At the end of a lifting arm, this cheek and its opposite number hold a rope sheave of 124 mm diameter between them. From the lower corner of the arm's tube, which is 100 mm high, the sheave's 19.94 mm pin lies 204 mm out and 191 up and loads each cheek with 0.76 kN; the rope arrives level at 246 up and drops at 259 out, through a fork held to this cheek by two M4 screws at 253 and 271 out, 137 up. A coiled cable 123 mm across hangs round the rope, centred 251 out, with its top 93 up, and must stay free. Between the cheeks a roof and a floor of 4 mm sheet are welded along the upper and lower edges, each bent once to a radius of 10 mm outside. Indoors; 100 a year.

The cheek has to climb from the tube to the sheave and still leave room for the coil underneath. So its outline rises on both edges: the lower one runs 124 mm level, then slopes up to 130 mm, clear of the coil. The upper one rises to 261 mm and covers the sheave's rim.

A 4 mm S235 plate is enough. The pin's 0.76 kN on 20 × 4 mm is under 10 MPa, and the hole is 20.3 mm so that the pin still enters after welding.

Two 4.5 mm holes take the fork's screws. A 6 mm sight hole shows the rope. It lies at the rope's height, but 165 mm out and not straight above the pin: there the sheave's rim reaches 253 mm up, 7 mm above the rope, and would hide it. At 165 mm the hole clears the rim by 2 mm. Everything is flat, so one laser cut makes outline and holes together.

CAD program (OpenSCAD, mm):

```openscad
// Tip back. The other side of the tip, to which the rope eye is screwed.

$fn = 96;
eps = 0.01;

OUTER_REACH = 1275;
PIN_HOLE = 20.3;
OUTER_TUBE = [60, 100, 4];
OUTER_Z = 2237;
TIP_X = 1016;
TIP_T = 4;
TIP_BEND = 6;
TIP_L = 281;
TIP_H = 261;
TIP_KNEE = 124;
TIP_CROWN = 131;
TIP_THROAT = [206, 130];
ROPE_Z = 2483;
SHEAVE_R = 55;
SHEAVE_X = OUTER_REACH - SHEAVE_R;
SHEAVE_Z = ROPE_Z - SHEAVE_R;
SIGHT_X = 165;  // short of the sheave's rim, which would hide the rope
SIGHT_D = 6;
ROPE_EYE = [30, 14];
ROPE_EYE_X = OUTER_REACH + 3;
ROPE_EYE_PITCH = 18;
ROPE_EYE_Z = OUTER_Z + TIP_THROAT[1] + ROPE_EYE[1] / 2;
CLEARANCE_M4 = 4.5;
TIP_OUTLINE = [
    [0, 0],
    [TIP_KNEE, 0],
    TIP_THROAT,
    [TIP_L, TIP_THROAT[1]],
    [TIP_L, TIP_H],
    [TIP_CROWN, TIP_H],
    [0, OUTER_TUBE[1]]
];
// one radius for each corner of the outline
TIP_RADII = [0, TIP_BEND + TIP_T, 0, 3, 3, TIP_BEND + TIP_T, 0];
EYE_SCREWS = [-ROPE_EYE_PITCH / 2, ROPE_EYE_PITCH / 2];
TIP_SIDE_SCREWS = [for (x = EYE_SCREWS) [ROPE_EYE_X + x - TIP_X, ROPE_EYE_Z - OUTER_Z]];

function unit(v) = v / norm(v);

// Arc of radius r in the outer corner p, between its neighbours a and b, counterclockwise
function corner(a, p, b, r) =
    r == 0 ? [p] :
    let (
        u = unit(a - p),
        v = unit(b - p),
        half = acos(u * v) / 2,
        c = p + unit(u + v) * r / sin(half),
        t = p + u * r / tan(half) - c,
        start = atan2(t[1], t[0]),
        sweep = 180 - 2 * half,
        n = ceil($fn * sweep / 360)
    )
    [for (i = [0:n]) c + r * [cos(start + sweep * i / n), sin(start + sweep * i / n)]];

module rounded_polygon(points, radii) {
    n = len(points);
    polygon([
        for (i = [0:n - 1])
            each corner(points[(i + n - 1) % n], points[i], points[(i + 1) % n], radii[i])
    ]);
}

module tip_side() {
    linear_extrude(TIP_T)
        difference() {
            rounded_polygon(TIP_OUTLINE, TIP_RADII);
            translate([SHEAVE_X - TIP_X, SHEAVE_Z - OUTER_Z])
                circle(d = PIN_HOLE);
            translate([SIGHT_X, ROPE_Z - OUTER_Z])
                circle(d = SIGHT_D);
        }
}

difference() {
    tip_side();
    for (p = TIP_SIDE_SCREWS)
        translate([p[0], p[1], -eps])
            cylinder(d = CLEARANCE_M4, h = TIP_T + 2 * eps);
}
```
